The face half of a toy robot's head holds a curved visor with lit eyes behind it, and joins the head to the body.

- Datum: desk level and the head's upright axis. The rear half meets it on the plane through the axis.
- Rear half: a flattened ball 100 mm across, centred 139 mm up, held by 2.3 mm screws from behind.
- Visor: 79 × 45 mm, 1.6 mm thick, curved to 65 mm radius. Its middle is 40.2 mm ahead of the axis and 132 mm up, and it faces 12° downward. A light baffle behind it is screwed to it and must clamp it in place.
- Body: a wall 1.6 mm thick with its top 99.4 mm up, open 16.1 mm wide and 8.1 mm ahead of the plane. The head must not turn in it. The top is a saddle: level for 16 mm to each side of the axis, then rising to 101.6 mm up at 21 mm and level beyond. On it, 24 mm to each side, stand two barbs 1.2 mm wide and 0.6 mm high, which reach from the plane 1.7 mm ahead and hold the head while the body's back is off.
- Five 1 mm leads pass the neck.
- A crest on top and a pod on each ear are trapped between the halves.
- Load: 90 N pull on the whole head.
- 100,000 a year; no slides.

I mould this half in ABS with a 1.6 mm wall, drawn straight forward. Everything that it holds is therefore open either to the face or to the seam.

The visor drops into a recess from the front and rests on a ledge 1.6 mm thick. The baffle bears on the ledge's back, so its screws clamp the ledge between the two and none shows in the face. A raised bead frames the opening.

The neck is 15.9 mm wide, and its square sides keep the head from turning. Below the body's wall it widens to a 24 mm flange, 4 mm beyond the neck on each side, which takes the pull. The 90 N test is still to be run. The neck is hollow for the leads.

Shelves at the seam support the lugs of crest and ears until the rear closes on them. Four 5 mm posts take the screws, and a lip laps the seam in two stretches on each side.

The model, in CadQuery:

```python
"""Head front."""

from math import cos, hypot, radians, sin, sqrt, tan
import cadquery as cq

WALL, THIN = 1.6, 1.6  # head and torso; arms and inner pieces
FINE_DRAFT = 0.6  # long posts and bores
PLAY = 0.15
PILOT_D = 1.8
BOSS_D = 5
CATCH, CATCH_H = (1.2, 1.6), 0.6  # barbs on the body, at the seam, keep the head in place while the body's back is off: across, along y; high
TORSO_TOP = 101.6
SADDLE = (16, 21, 2.2)  # the head's seat: half widths of floor and rim, depth
NECK_W, NECK_DEEP, NECK_FLANGE, HEAD_CATCH_X = 16, 8, 24, 24  # keyed neck
HEAD_ARC, HEAD_OFFSET, HEAD_Z = 45.4, 4.7, 139  # a flattened ball: the side is one arc, its centre off the axis
HEAD_R = HEAD_ARC + HEAD_OFFSET
HEAD_SCREWS = [(-12, 107.5, 19), (12, 107.5, 19), (-27, 165, 15.5), (27, 165, 15.5)]
GOGGLE = [(0, 150.9), (8, 152.1), (14, 154.2), (19.5, 155), (27, 153), (34, 147.6), (38.2, 140), (39.4, 132), (37.2, 121.5), (31, 113.6), (24, 110.4), (18, 109.9), (9.5, 111.7), (0, 113)]
BEAD = [(-1.2, -1), (-0.4, 0.4), (1, 1), (2.2, 0.75), (3.3, 0.1), (4.3, -0.8)]  # the visor's rim: out from the opening, above the head
VISOR_R, VISOR_Y, VISOR_Z, VISOR_TILT = 65, -40.2, 132, 12
CREST_LEAN = 58
CREST_BASE = 38
CREST_NOSE_Z = 154.8
CREST_ROWS = [(15, 3.8, 45.8, 2.7), (18.5, 6.3, 49.1, 2.7), (22, 8.8, 51.7, 2.7), (26, 11.3, 52.9, 2.7), (31, 13.6, 53.4, 2.7), (38, 15.8, 53.5, 2.6), (48, 17.8, 53.8, 2.3), (61, 19.4, 54.6, 2),
              (75, 20.4, 55.8, 1.8), (88, 20.6, 56.2, 1.7), (99, 19.4, 55, 1.7), (109, 16.9, 52.1, 1.7), (118, 13.4, 48.4, 1.8), (126, 9.4, 45, 1.9), (132, 5.9, 42.4, 2)]  # angle up from the face, half width, radius, fullness
CHEEK_LINE, CHEEK_H = [(24, -16), (17, -12.6), (13.4, -9.2), (11.2, -4), (10.8, 5), (11.2, 18), (11.6, 32), (11.6, 50)], 0.7  # seen along the crest's lean
CREST_FOOT = 21
CREST_LUG_Z = 175.5
EAR_Z, EAR_TILT = 140.2, 3.5
EAR_BASE = 38
EAR_LUG = 42
EAR_ROWS = [(-27, 1.8, 40.4), (-25, 3.4, 43.8), (-22.5, 5.4, 47.6), (-18, 8.8, 51.3), (-12.5, 12, 53.6), (-6, 14.1, 55), (1, 14.8, 55.7), (8, 13.9, 55.2), (13, 11.6, 53.2), (16.5, 8.2, 49.2), (19, 4.8, 43.6), (20, 3, 40.6)]  # y, half height, x
EAR_SECTION = [(1, 0), (0.985, 0.3), (0.94, 0.54), (0.81, 0.69), (0.56, 0.83), (0.27, 0.955), (0, 1)]  # a blunt cone on a steep rim


def rad(angle):
    return cos(radians(angle)), sin(radians(angle))


def turn(axis, angle):
    return cq.Location((0, 0, 0), axis, angle)


VISOR_AT = cq.Location((0, VISOR_Y, VISOR_Z), (1, 0, 0), 90 + VISOR_TILT)
CREST_AT = cq.Location((0, 0, HEAD_Z), (1, 0, 0), 90 - CREST_LEAN)
EARS_AT = [cq.Location((0, 0, EAR_Z)) * turn((1, 0, 0), -EAR_TILT) * turn((0, 1, 0), angle) * turn((0, 0, 1), 90) for angle in (90, -90)]


def placed(body, at):
    return cq.Workplane(obj=body.val().moved(at))


def post(at, root, tip, d):
    """A round post or core pin square to the seam, d across at its tip and wider toward its root."""
    d_root = d + 2 * abs(tip - root) * tan(radians(FINE_DRAFT))
    cone = cq.Solid.makeCone(d_root / 2, d / 2, abs(tip - root), cq.Vector(at[0], -root, at[1]), cq.Vector(0, root - tip, 0))
    return cq.Workplane(obj=cone)


def pilot(at, mouth, floor, d=PILOT_D):
    """The hole for a thread-forming screw, drafted from its mouth."""
    return post(at, mouth, floor, d + 0.08 - 2 * abs(floor - mouth) * tan(radians(FINE_DRAFT)))


def block(at, root, tip, length, width):
    """A drafted rib or pocket square to the seam, of these sizes at its tip."""
    grow = abs(tip - root) * tan(radians(FINE_DRAFT))
    return (
        cq.Workplane("XZ", origin=(at[0], -root, at[1]))
        .rect(length + 2 * grow, width + 2 * grow)
        .workplane(offset=tip - root)
        .rect(length, width)
        .loft(ruled=True)
    )


def beyond(plane):
    """All that lies on the side to which the plane looks."""
    return cq.Workplane(plane).box(500, 500, 250, centered=(True, True, False))


def above(z):
    return beyond(cq.Plane((0, 0, z), (1, 0, 0), (0, 0, 1)))


def mirrored(points):
    return [(-x, y) for x, y in points]


def quadrant(power):
    """Points of a quarter section from its foot to its top: power 2 is an ellipse, more is fuller, less has a ridge."""
    return [(c / (c**power + s**power) ** (1 / power), s / (c**power + s**power) ** (1 / power)) for c, s in map(rad, range(0, 91, 15))]


def arch(at, half, base, top, quarter):
    """A section that stands at the height base over the x axis of its place."""
    points = [cq.Vector(half * u, base + (top - base) * v, 0) for u, v in quarter + mirrored(quarter)[-2::-1]]
    curve = cq.Edge.makeSpline(points, parameters=list(range(len(points))))
    return cq.Wire.assembleEdges([curve, cq.Edge.makeLine(points[-1], points[0])]).moved(at)


def grown(rows, grow, step=1.0):
    """Rows (station, half width, top) moved out by grow, square to the surface; step is the length of one station."""
    out = []
    for k, (at, half, top, *more) in enumerate(rows):
        a, b = rows[max(k - 1, 0)], rows[min(k + 1, len(rows) - 1)]
        run = (b[0] - a[0]) * step
        out.append((at, half + grow * hypot(1, (b[1] - a[1]) / run), top + grow * hypot(1, (b[2] - a[2]) / run), *more))
    return out


def lap(z0, z1):
    """The front shell's lip between two heights."""
    strip = cq.Workplane().box(140, 1.7, z1 - z0, centered=False).translate((-70, -0.5, z0))
    return skull(0.02 - WALL / 2).cut(skull(0.02 - WALL)).intersect(strip)


def saddle(lift):
    """All above the head's seat on the torso, lifted; it rises away from the seam."""
    floor, rim, depth = SADDLE
    half = [(floor, TORSO_TOP - depth + lift), (rim, TORSO_TOP + lift), (70, TORSO_TOP + lift), (70, 220)]
    slope = tan(radians(FINE_DRAFT))
    outline = cq.Wire.makePolygon([cq.Vector(x, 2, z - 2 * slope) for x, z in half + mirrored(half)[::-1]], close=True)
    return cq.Workplane(obj=cq.Solid.extrudeLinear(outline, [], cq.Vector(0, -70, 70 * slope)))


def neck(wide, deep, z0, z1, root=0):
    return block((0, (z0 + z1) / 2), root, deep, wide, z1 - z0)


NECK_TOP = TORSO_TOP - SADDLE[2]
NECK_END = NECK_TOP - WALL - 2


def catch(x, level, grow=0.0):
    """A barb that ends at the seam and stands on z = level, its flank at 45 degrees so that a pull frees it; grown, the pocket that it drops into."""
    wide, long, high = CATCH[0] + 2 * grow, CATCH[1] + 0.1 + grow, CATCH_H + grow
    section = [(0, -0.3), (0, high), (high - long, high), (-long, 0), (-long, -0.3)]
    return cq.Workplane("YZ", origin=(x, 0, level)).polyline(section).close().extrude(wide / 2, both=True)


def skull(grow=0.0):
    """The head's skin, moved out by grow."""
    radius = HEAD_ARC + grow
    start, middle, end = [(HEAD_OFFSET + radius * c, HEAD_Z + radius * s) for c, s in map(rad, (-75, 6, 87))]
    return (
        cq.Workplane("XZ")
        .moveTo(*start)
        .threePointArc(middle, end)
        .lineTo(0, end[1])
        .lineTo(0, start[1])
        .close()
        .revolve(360, (0, 0, 0), (0, 1, 0))
    )


def goggle(grow=0.0):
    """Points (x, z) round the visor's opening, moved out by grow."""
    curve = cq.Edge.makeSpline([cq.Vector(x, z, 0) for x, z in GOGGLE + mirrored(GOGGLE)[-2:0:-1]], periodic=True)
    spots = [(curve.positionAt(k / 44), curve.tangentAt(k / 44)) for k in range(44)]
    return [(p.x - grow * t.y, p.y + grow * t.x) for p, t in spots]


def closed(points):
    """A smooth loop through evenly spaced points, in four quarters."""
    ring, count = [cq.Vector(p) for p in points], len(points)
    step = count // 4

    def heading(k):
        return (ring[(k + 1) % count] - ring[k - 1]) * (2 / 3) - (ring[(k + 2) % count] - ring[k - 2]) * (1 / 12)

    return cq.Wire.assembleEdges([
        cq.Edge.makeSpline(
            [ring[(k + i) % count] for i in range(step + 1)],
            tangents=[heading(k), heading((k + step) % count)],
            parameters=list(range(step + 1)),
            scale=False,
        )
        for k in range(0, count, step)
    ])


def goggle_prism(front, back):
    """The visor's opening run into the head, grown by one amount ahead of the face and by another behind it."""
    rings = [closed([(x, y, z) for x, z in goggle(grow)]) for y, grow in ((-54, front), (-18, back))]
    return cq.Workplane(obj=cq.Solid.makeLoft(rings, True))


def visor_round(depth):
    """All behind the visor's face, so far down."""
    return placed(cq.Workplane("XZ", origin=(0, 0, -VISOR_R)).circle(VISOR_R - depth).extrude(60, both=True), VISOR_AT)


def sides(rings, ruled=False):
    """The faces between rings round the visor, without the caps, which span its whole width."""
    return [face for face in cq.Solid.makeLoft(rings, ruled).Faces() if face.BoundingBox().xlen < 60]


def bead():
    """The raised rim round the visor."""

    def on_head(x, z):
        return cq.Vector(x, -sqrt((HEAD_OFFSET + sqrt(HEAD_ARC**2 - (z - HEAD_Z) ** 2)) ** 2 - x * x), z)

    rings = [[] for _ in BEAD]
    for at, further in zip(goggle(), goggle(0.1)):
        p = on_head(*at)
        out = (on_head(*further) - p).normalized()
        up = (p - cq.Vector(p.x, p.y, 0).normalized() * HEAD_OFFSET - cq.Vector(0, 0, HEAD_Z)) * (1 / HEAD_ARC)
        for ring, (s, h) in zip(rings, BEAD):
            ring.append(p + out * s + up * (h - s * s / (2 * HEAD_R)))
    wires = [closed(ring) for ring in rings]
    skin = cq.Shell.makeShell(sides(wires) + sides([wires[-1], wires[0]], True))
    return cq.Workplane(obj=cq.Solid.makeSolid(skin).fix())


def hump(grow=0.0):
    rows = [row for row in grown(CREST_ROWS, grow, radians(HEAD_R)) if row[1] > 1 and row[2] > CREST_BASE + 2]
    sections = [arch(turn((1, 0, 0), 90 + CREST_LEAN - angle), half, CREST_BASE - grow / 2, top, quadrant(power)) for angle, half, top, power in rows]
    return cq.Workplane(obj=cq.Solid.makeLoft(sections))


def cheeks(grow):
    """The crest's two raised cheeks, grown, run along its lean."""
    line = [(x - grow, y - grow) for x, y in CHEEK_LINE]
    cheek = (
        cq.Workplane("XY", origin=(0, 0, 10))
        .moveTo(*line[0])
        .spline(line[1:], includeCurrent=True)
        .lineTo(line[0][0], line[-1][1])
        .close()
        .extrude(50)
    )
    return [cheek, cheek.mirror("YZ")]


def under_nose(grow=0.0):
    return beyond(cq.Plane((0, -HEAD_R, CREST_NOSE_Z - grow), (1, 0, 0), (0, -0.05, -1)))


def crest_body(grow=0.0):
    """The crest's hump and its two cheeks, in place on the head."""
    body, raised = hump(grow), hump(grow + CHEEK_H)
    for cheek in cheeks(grow):
        body = body.union(cheek.intersect(raised))
    return placed(body.intersect(above(CREST_FOOT - grow)), CREST_AT).cut(under_nose(grow))


def ear_body(grow=0.0):
    """An ear pod: x runs backward, z outward from the middle of the head."""
    rows = [row for row in grown(EAR_ROWS, grow) if row[1] > 1 and row[2] > EAR_BASE + 1.5]
    sections = [arch(cq.Location(cq.Plane((y, 0, 0), (0, 1, 0), (1, 0, 0))), half, EAR_BASE - grow / 2, top, EAR_SECTION) for y, half, top in rows]
    return cq.Workplane(obj=cq.Solid.makeLoft(sections))


def head_half():
    half = skull().intersect(saddle(0.1)).intersect(beyond(cq.Plane((0, 0, 0), (1, 0, 0), (0, -1, 0))))
    half = half.union(neck(NECK_W - 0.1, NECK_DEEP, NECK_TOP - 3, NECK_TOP + 1))
    half = half.union(neck(NECK_FLANGE, NECK_DEEP, NECK_END, NECK_TOP - WALL - 0.2))
    half = half.union(bead())
    room = skull(-WALL).intersect(saddle(0.1 + WALL))
    room = room.cut(goggle_prism(2.1, 1.3).cut(visor_round(2 * THIN + 0.05)))
    half = half.cut(room).cut(neck(NECK_W - 2 * WALL, NECK_DEEP - WALL, NECK_TOP - 6, NECK_TOP + 4, -1))
    shelves = [block((x * 27.8, CREST_LUG_Z - 0.95), 35, 0, 13, 1.5) for x in (-1, 1)]  # under the lugs of crest and ears
    shelves += [block((x * (EAR_LUG - 1.07), EAR_Z + z * 21), 30, 0, 1.5, 15.4) for x in (-1, 1) for z in (-1, 1)]
    for shelf in shelves:
        half = half.union(shelf.intersect(skull(-WALL / 2)))
    half = half.cut(crest_body(PLAY))
    ear = ear_body(PLAY).intersect(above(EAR_LUG - 0.05))
    for at in EARS_AT:
        half = half.cut(placed(ear, at))
    return half


HEAD_LAPS = [(105, 122), (157, 172)]

shell = head_half()
for span in HEAD_LAPS:
    shell = shell.union(lap(*span))
for screw in HEAD_SCREWS:
    shell = shell.union(post(screw, 50, screw[2], BOSS_D).intersect(skull(-WALL / 2)))
shell = shell.cut(goggle_prism(0.3, -0.5).cut(visor_round(THIN + 0.05)))  # the visor's recess
shell = shell.cut(goggle_prism(-2.6, -3.4))
for screw in HEAD_SCREWS:
    shell = shell.cut(pilot(screw, screw[2], screw[2] + 13.5))
for x in (-1, 1):
    shell = shell.cut(catch(x * HEAD_CATCH_X, TORSO_TOP, 0.1))

result = shell
```
